Please design the hour hand for a table clock with a white 131 mm dial. It pushes onto the movement's 5.0 mm hour tube and must come off again for repair. Take the tube's front end as datum. The fixed bush, 8 mm across, ends 2.5 mm behind it. The minute hand turns in front: its collar, 4.2 mm across, comes to 0.6 mm from the datum, and its blade to 1.8 mm. Neither may ever be touched.

The hour ring on the dial lies 34.4 to 36.3 mm from the centre, the minute ring starts at 54.7 mm, and the two hands must be told apart across a room. The tube turns once in twelve hours with very little torque and takes at most 100 N of push. Traditional gold look. 5,000 a year.

Low torque asks for a light hand, so it is 0.4 mm C260 brass, which also draws well and polishes to gold. At this volume it is stamped in dies.

The leaf reaches 43 mm, past the hour ring but well short of the minute ring, and is 5.6 mm wide at its broadest. A crease 1 mm high along the middle stiffens the thin sheet and catches the light. It dies out toward hub and tip, and leaves at least 0.8 mm to the minute hand's blade.

The grip is a collar drawn backward from the 10 mm hub. It ends 2.1 mm behind the tube's front, 0.4 mm clear of the bush. Its bore is 4.92 mm, 0.08 mm under the tube. A closed ring that tight would go on hard, so a cross of 0.6 mm slits runs 7.5 mm across and makes four springy fingers. The push-on force is to be tested against the 100 N.

The part in CadQuery (millimetres):

```python
"""Hour hand."""

from math import degrees
import cadquery as cq

HAND_T, HAND_NECK, HAND_TIP, HAND_CREASE = 0.4, 2.6, 0.4, 1
HOUR_HAND = dict(reach=43, width=5.6, hub=10, seat=5, collar=1.7, slit=7.5)  # collar for the movement's push-on hour tube
HAND_GRIP = 0.08  # each collar is this much smaller than its tube
SLIT_W, SLIT_ANGLE = 0.6, 45  # a cross of slits runs out into the hub, so that the collar springs


def hand_outline(size):
    """A leaf along +x on a round hub."""
    reach, width, hub = size["reach"], size["width"], size["hub"]
    leaf = (
        cq.Workplane("XY")
        .moveTo(0.4 * hub, HAND_NECK / 2)
        .threePointArc((0.5 * reach, width / 2), (reach - HAND_TIP, HAND_TIP))
        .threePointArc((reach, 0), (reach - HAND_TIP, -HAND_TIP))
        .threePointArc((0.5 * reach, -width / 2), (0.4 * hub, -HAND_NECK / 2))
        .close()
        .extrude(2, both=True)
    )
    return leaf.union(cq.Workplane("XY").circle(hub / 2).extrude(2, both=True))


def hand_front(size):
    """A slab under z = 0 with the crease on it: a roof that dies out toward hub and tip."""
    reach, width, hub = size["reach"], size["width"], size["hub"]
    half = (reach - hub / 2) / 2 - HAND_T
    ridge_r = (half**2 + HAND_CREASE**2) / (2 * HAND_CREASE)
    middle = ((reach + hub / 2) / 2, 0, 0)
    roof = (
        cq.Workplane("YZ", origin=middle)
        .polyline([(-1.3 * width, -HAND_CREASE), (1.3 * width, -HAND_CREASE), (0, HAND_CREASE)])
        .close()
        .revolve(
            1.2 * degrees(half / ridge_r),
            (0, HAND_CREASE - ridge_r, 0),
            (1, HAND_CREASE - ridge_r, 0),
        )
        .mirror("YZ", middle, union=True)
    )
    slab = cq.Workplane("XY").rect(3 * reach, 2 * hub).extrude(-10)
    return roof.union(slab)


size = HOUR_HAND

r, front = (size["seat"] - HAND_GRIP + HAND_T) / 2, hand_front(size)
rim, bend_x = r + 2 * HAND_T, r + 1.5 * HAND_T
bottom = -HAND_T - size["collar"]
collar = (
    cq.Workplane("XZ")
    .moveTo(rim, 0)
    .lineTo(bend_x, 0)
    .tangentArcPoint((r - HAND_T / 2, -2 * HAND_T), relative=False)
    .lineTo(r - HAND_T / 2, bottom)
    .lineTo(r + HAND_T / 2, bottom)
    .lineTo(r + HAND_T / 2, -2 * HAND_T)
    .tangentArcPoint((bend_x, -HAND_T), relative=False)
    .lineTo(rim, -HAND_T)
    .close()
    .revolve(360, (0, 0, 0), (0, 1, 0))
)

hand = (
    hand_outline(size)
    .intersect(front)
    .cut(front.translate((0, 0, -HAND_T)))
    .cut(cq.Workplane("XY").circle(rim).extrude(2, both=True))
    .union(collar)
)
for angle in (SLIT_ANGLE, SLIT_ANGLE + 90):
    hand = hand.cut(cq.Workplane("XY").slot2D(size["slit"], SLIT_W, angle).extrude(-2 * size["collar"]))

result = hand
```
